Where the lead leaves a waterproof servo, mud and spray must stay out to IP54 and pulls on the lead must not reach the solder joints. Zero is the centre of the lead in the outer face of the case, x outward. The wall runs from −1.8 to 0 and has an obround port 6.0 wide and 2.8 mm high. Behind it is a pocket 8.6 mm wide and 3.4 mm long with 1.3 mm corners, its floor 2.8 mm below the lead's centre. The lead is a flat ribbon of three 1.5 mm cores side by side at 1.5 mm pitch, and silicone sealant may be used round it. The part goes in from inside the case, before the lead. Quantity: 2,000 a year.

The port is closed all round, so the seal has to be pushed through it and then hold itself. Nitrile rubber allows that and stands up to grease.

The neck is 6.3 × 3.1 mm, squeezed 0.15 mm on every side of the port. Inside, a flange 8.6 mm wide, 4.8 high and 1.2 thick bears on the wall and takes an outward pull. Outside, a boot starts at 6.8 × 3.6 mm, larger than the port, so it snaps out and cannot slip back. It tapers to 5.8 × 2.8 mm over 3.5 mm, which helps it through and supports the lead where it bends.

The passage follows the ribbon: three 1.4 mm holes, 0.1 mm tight on the cores, joined by a 0.4 mm slot. Sealant fills the grooves between the cores and holds the lead. It is compression-moulded, parted in the lead's plane, with a side core for the passage.

The model, in FreeCAD:

```python
"""Grommet. Origin: where the lead leaves the case. It is pushed through the port from inside, until its boot snaps out."""

import math

import FreeCAD as App
import Part
from FreeCAD import Vector

LENGTH = 40
WIDTH = 20
TRAY_W = 16.4
WIRE_D = 1.5
PORT_W, PORT_H, KEEPER_W, KEEPER_L, KEEPER_R = 6, 2.8, 8.6, 3.4, 1.3  # the lead's port in the wall, and the pocket behind it
GROMMET_SQUEEZE, LEAD_SQUEEZE, LEAD_WEB, FLANGE_T, FLANGE_H = 0.15, 0.1, 0.4, 1.2, 4.8
BOOT_L, BOOT_W, BOOT_H, BOOT_TIP_W, BOOT_TIP_H = 3.5, 6.8, 3.6, 5.8, 2.8


def slot(x, width, height):
    """A slot's wire across the lead, at x."""
    r = height / 2
    y = width / 2 - r
    return Part.Wire([
        Part.LineSegment(Vector(x, -y, -r), Vector(x, y, -r)).toShape(),
        Part.Arc(Vector(x, y, -r), Vector(x, y + r, 0), Vector(x, y, r)).toShape(),
        Part.LineSegment(Vector(x, y, r), Vector(x, -y, r)).toShape(),
        Part.Arc(Vector(x, -y, r), Vector(x, -y - r, 0), Vector(x, -y, -r)).toShape(),
    ])


def port_outline(grow=0.0):
    return Part.Face(slot(0, PORT_W + 2 * grow, PORT_H + 2 * grow))


X_KEEPER = LENGTH / 2 - (WIDTH - TRAY_W) / 2  # the wall that the grommet's flange hooks behind


def lead_passage():
    """The ribbon's section, a little smaller."""
    x = -LENGTH / 4
    r = (WIRE_D - LEAD_SQUEEZE) / 2
    h = LEAD_WEB / 2
    d = math.sqrt(r**2 - h**2)  # from a wire's centre to where the web meets it

    def line(a, b):
        return Part.LineSegment(Vector(x, *a), Vector(x, *b)).toShape()

    def arc(a, b, c):
        return Part.Arc(Vector(x, *a), Vector(x, *b), Vector(x, *c)).toShape()

    return Part.Face(Part.Wire([
        arc((-WIRE_D + d, h), (-WIRE_D - r, 0), (-WIRE_D + d, -h)),
        line((-WIRE_D + d, -h), (-d, -h)),
        arc((-d, -h), (0, -r), (d, -h)),
        line((d, -h), (WIRE_D - d, -h)),
        arc((WIRE_D - d, -h), (WIRE_D + r, 0), (WIRE_D - d, h)),
        line((WIRE_D - d, h), (d, h)),
        arc((d, h), (0, r), (-d, h)),
        line((-d, h), (-WIRE_D + d, h)),
    ]))


inside = X_KEEPER - LENGTH / 2

# The flange is the front of a block that fits the keeper
keeper = Part.makeBox(KEEPER_L, KEEPER_W, FLANGE_H, Vector(inside - KEEPER_L, -KEEPER_W / 2, -FLANGE_H / 2))
upright = [e for e in keeper.Edges if e.BoundBox.ZLength > FLANGE_H / 2]
keeper = keeper.makeFillet(KEEPER_R, upright)
flange = keeper.common(
    Part.makeBox(2 * FLANGE_T, 2 * KEEPER_W, 2 * FLANGE_H, Vector(inside - FLANGE_T, -KEEPER_W, -FLANGE_H))
)

neck = port_outline(GROMMET_SQUEEZE).extrude(Vector(inside, 0, 0))
boot = Part.makeLoft([slot(0, BOOT_W, BOOT_H), slot(BOOT_L, BOOT_TIP_W, BOOT_TIP_H)], True)

grommet = flange.fuse(neck).fuse(boot)
grommet = grommet.cut(lead_passage().extrude(Vector(LENGTH / 2, 0, 0)))

result = grommet
Part.show(result)
```
